The forward camera of a toy drone needs a body that the user tilts with two fingers. Take the origin on the tilt axis at mid-width: x along the axis, y up, z forward.

It turns in two split eyes, 3.7 mm in bore, from x 10.2 to 13.7 on each side. A rubber pad in each presses down on the journal at x 12.2. Each eye has a pocket from its inner face to x 11.5. It runs from 1.5 mm ahead of the axis to 4.2 mm behind it, and 4.2 mm down. This lets a stop 1.5 mm thick, reaching up to 3.9 mm below the axis, swing through 90°, from level to straight down.

The camera module has a base 8 × 8 × 3 mm and a lens 7.2 mm across, 1.05 mm high. It goes in from behind, and a separate back closes the housing. Its flat cable, 5.4 mm wide, leaves at the top rear edge.

The drone's chin is 12 mm above the axis, the floor 18.5 mm below and the belly's front wall 9.1 mm behind. Fingers and rough landings are the loads. Quantity: 300,000 a year.

Finger grip, bearing and end stop can all be part of one ABS moulding. The box is 19.4 × 14.3 mm with 1.05 mm walls, parted through the trunnions and cored from its open back.

The journals are 3.6 mm across, for 0.1 mm of play. Outside each eye a 6 mm collar leaves 0.15 mm, which centres the housing sideways. Beyond it an 8 mm knob gives the fingers a hold. A key 1.5 mm thick at each journal reaches 3.8 mm below the axis and meets the ends of the pocket at level and at 90°.

The module's shoulder rests on a 1.05 mm wall. This wall lies 1.5 mm behind the front face, so the lens ends flush with the floor of a recess and the rim takes the knocks. The recess flares by 12° toward the front. A solid rim would be 2.55 mm deep beside 1.05 mm walls, and likely to show sink marks in the front face. So a groove from behind, 0.9 mm wide and 1.5 mm deep, runs along the inside of the outer wall. It widens in the corners, and leaves 1.05 mm at the front and about 1.1 mm beside the recess. Two ribs beside the module's base keep the picture square. A notch 5.8 mm wide in the top rear edge lets the cable out.

The part in CadQuery (millimetres):

```python
"""Camera housing. The tilt axis is x; it looks along +z, and +y is its top."""

import math
import cadquery as cq

RIB = 1
DRAFT = 1
RIB_DRAFT = 0.6
PLAY = 0.1
FORK_RING_X = 13.7
CAMERA_W, CAMERA_H, CAMERA_R, CAMERA_RISE, CAMERA_FRONT, CAMERA_REAR = 19.4, 14.3, 2.6, 0.9, 10.5, -4.3
BEZEL, BEZEL_DEPTH, CAMERA_LENS_D, CAMERA_BASE = (13.6, 8.4), 1.5, 7.2, (8, 3)
CAMERA_WALL = 1.05
BEZEL_WALL = 0.85  # from the recess's mouth to the groove behind the rim; the flare adds to it further in
CAMERA_RIB_H = 1.6
TRUNNION_D, COLLAR_D, KNOB_D, KNOB_X = 3.6, 6, 8, (15, 16.4)
STOP_KEY_R, STOP_KEY_T, STOP_KEY_X = 3.8, 1.5, 11.2
FLEX_W = 5.4

CAMERA_WALL_Z = CAMERA_FRONT - BEZEL_DEPTH - CAMERA_WALL


def prism(w, h, r, z0, z1, draft):
    """A rounded oblong about the camera's axis. It has its size at z0, and leans in by draft toward z1."""
    return (
        cq.Workplane("XY", origin=(0, CAMERA_RISE, z0))
        .rect(w - 2 * r, h - 2 * r)
        .offset2D(r)
        .extrude(z1 - z0, taper=draft)
    )


housing = (
    prism(CAMERA_W, CAMERA_H, CAMERA_R, 0, CAMERA_FRONT, DRAFT)
    .union(prism(CAMERA_W, CAMERA_H, CAMERA_R, 0, CAMERA_REAR, DRAFT))
    .faces(">Z").edges().fillet(0.8)
)

# The room behind runs on into the rim as a groove, round the wall that carries the camera
room = prism(
    CAMERA_W - 2 * CAMERA_WALL, CAMERA_H - 2 * CAMERA_WALL, CAMERA_R - CAMERA_WALL,
    CAMERA_REAR, CAMERA_FRONT - CAMERA_WALL, RIB_DRAFT,
).cut(prism(
    BEZEL[0] + 2 * BEZEL_WALL, BEZEL[1] + 2 * BEZEL_WALL, 1.4 + BEZEL_WALL,
    CAMERA_FRONT, CAMERA_WALL_Z, RIB_DRAFT,
))
bezel = prism(*BEZEL, 1.4, CAMERA_FRONT, CAMERA_FRONT - BEZEL_DEPTH, 12)
lens = cq.Workplane("XY", origin=(0, CAMERA_RISE, 0)).circle(CAMERA_LENS_D / 2 + PLAY).extrude(CAMERA_FRONT)
housing = housing.cut(room).cut(bezel).cut(lens)

x = CAMERA_BASE[0] / 2 + PLAY / 2  # two ribs clock the camera
rib = cq.Workplane("XY", origin=(x, CAMERA_RISE, CAMERA_WALL_Z - CAMERA_RIB_H)).box(
    RIB, 2 * x, CAMERA_RIB_H + 0.1, centered=(False, True, False)
)
housing = housing.union(rib).union(rib.mirror("YZ"))

flex = cq.Workplane("XY", origin=(0, CAMERA_H / 2 - 1, CAMERA_REAR)).box(
    FLEX_W + 0.4, CAMERA_H / 2 + 1, 0.8, centered=(True, False, False)
)
housing = housing.cut(flex)

neck, collar, knob, collar_x = TRUNNION_D / 2, COLLAR_D / 2, KNOB_D / 2, FORK_RING_X + 0.15
root_x = CAMERA_W / 2 - 0.3
rim_x = KNOB_X[1] - 0.1
lean = math.atan2(KNOB_X[1] - rim_x, knob)  # the knob's end is slightly conical
run = 0.4 * math.tan((math.pi / 2 - lean) / 2)  # from the rim's sharp corner to the ends of its rounding
trunnion = (
    cq.Workplane("XY")
    .moveTo(root_x, 0)
    .lineTo(KNOB_X[1], 0)
    .lineTo(rim_x + run * math.sin(lean), knob - run * math.cos(lean))
    .tangentArcPoint((rim_x - run, knob), relative=False)
    .lineTo(KNOB_X[0] + 0.05, knob)
    .lineTo(KNOB_X[0], collar)
    .lineTo(collar_x + 0.03, collar)
    .lineTo(collar_x, neck)
    .lineTo(root_x, neck)
    .close()
    .revolve(360, (0, 0), (1, 0))
)
stop_key = cq.Workplane("XY", origin=(root_x, -STOP_KEY_R, 0)).box(
    STOP_KEY_X - root_x, STOP_KEY_R, STOP_KEY_T, centered=False
)
side = trunnion.union(stop_key)
housing = housing.union(side).union(side.mirror("YZ"))

result = housing
```
